This gear turns the crank shaft that moves all four legs of a walking toy. The shaft is 4 mm steel with one flat 1.5 mm from its axis, and has a collar to stop the gear. From the collar's face, a knurl 4.15 mm over its crests runs from 1 to 7 mm. The driving pinion has 10 teeth of module 0.6, 20 degrees, shifted by +0.3, and lies from 0.3 to 8.3 mm with its axis 12 mm away; at 8.3 mm a larger wheel on that axis begins, which must not be touched. The ratio is 3 to 1. A held leg stalls the motor and puts 260 mN m on the shaft. The yearly quantity is 200,000.

Ten teeth and a ratio of 3 give 30 teeth, and module 0.6 then fits the 12 mm centres. The stall load is 260 / 9 = 29 N at the pitch circle. I use most of the room along the shaft: 7.5 mm of width leaves 0.8 mm to the next wheel and meshes over 7.2 mm, for about 27 MPa at the pinion's roots.

Moulded acetal suits the load and the pinion. The bore follows the shaft's flat, which carries the torque, and is 0.1 mm under size; the knurl bites into it and holds the gear against the collar.

A solid disc 7.5 mm wide would sink and pull the teeth out of round. Recesses from both faces leave a 1.7 mm web in the middle, a rim of about 1.5 mm and a hub about 7.5 mm across. The web also takes the gates, clear of the teeth.

The part in CadQuery (millimetres):

```python
"""Output gear."""

import math
import cadquery as cq

LEAN = math.tan(math.radians(1.5))  # draft of the recesses and the hub
SHAFT_PRESS = 0.1
SHIFT = 0.3
BACKLASH = 0.1
LAST_MODULE = 0.6
OUTPUT_TEETH = 30
OUTPUT_WIDE = 7.5
OUTPUT_HUB_D = 7.6
WEB_D = 13.6
WEB = 1.7
SHAFT_D = 4
SHAFT_FLAT = 1.5


def polar(r, angle):
    return r * math.cos(math.radians(angle)), r * math.sin(math.radians(angle))


def turned(*points):
    """A solid of revolution about Z, from its (radius, z) points."""
    return cq.Workplane("XZ").polyline(points).close().revolve(360, (0, 0), (0, 1))


def toothed(teeth, module):
    """The outline of an involute gear with a tooth on +X and fully rounded roots. Wheels are shifted in; the teeth are long, to stay in mesh over the bearings' play."""
    shift = -SHIFT
    pitch, alpha = module * teeth / 2, math.radians(20)
    base = pitch * math.cos(alpha)
    tip, foot, root = (pitch + module * (shift + share) for share in (1.1, -1.05, -1.4))

    def involute(r):
        a = math.acos(min(base / r, 1))
        return math.tan(a) - a

    def half(r):
        thick = module * (math.pi / 2 + 2 * shift * math.tan(alpha)) - BACKLASH / 2
        return math.degrees(thick / (2 * pitch) + involute(pitch) - involute(r))

    def at(k, r, way):
        return polar(r, k * 360 / teeth + way * half(r))

    middle = (2 * max(base, foot) + tip) / 3
    outline = cq.Workplane("XY").moveTo(*at(0, foot, -1))
    for k in range(teeth):
        outline = (
            outline.threePointArc(at(k, middle, -1), at(k, tip, -1))
            .threePointArc(at(k, tip, 0), at(k, tip, 1))
            .threePointArc(at(k, middle, 1), at(k, foot, 1))
            .threePointArc(at(k + 0.5, root, 0), at(k + 1, foot, -1))
        )
    return outline.close()


gear = toothed(OUTPUT_TEETH, LAST_MODULE).extrude(OUTPUT_WIDE)

# recesses around the hub, on both sides of the web
for way in (-1, 1):
    web, face = (OUTPUT_WIDE + way * WEB) / 2, (OUTPUT_WIDE + way * (OUTPUT_WIDE + 1)) / 2
    rim_r, hub_r = (WEB_D - 0.8) / 2, (OUTPUT_HUB_D - 0.2) / 2
    spread = LEAN * abs(face - web)
    gear = gear.cut(turned((hub_r + spread, web), (rim_r, web), (rim_r + spread, face), (hub_r, face)))

# the crank shaft's bore. Its flat faces +Y
bore_r, flat = (SHAFT_D - SHAFT_PRESS) / 2, SHAFT_FLAT - SHAFT_PRESS / 2
chord = math.sqrt(bore_r**2 - flat**2)
bore = (
    cq.Workplane("XY", origin=(0, 0, -1))
    .moveTo(-chord, flat)
    .threePointArc((0, -bore_r), (chord, flat))
    .close()
    .extrude(OUTPUT_WIDE + 2)
)
gear = gear.cut(bore)

# the chamfer at the mouth of the bore
lead_r = (SHAFT_D - 0.1) / 2
gear = gear.cut(turned((0, -0.05), (lead_r + 0.4, -0.05), (lead_r, 0.35), (0, 0.35)))

result = gear
```
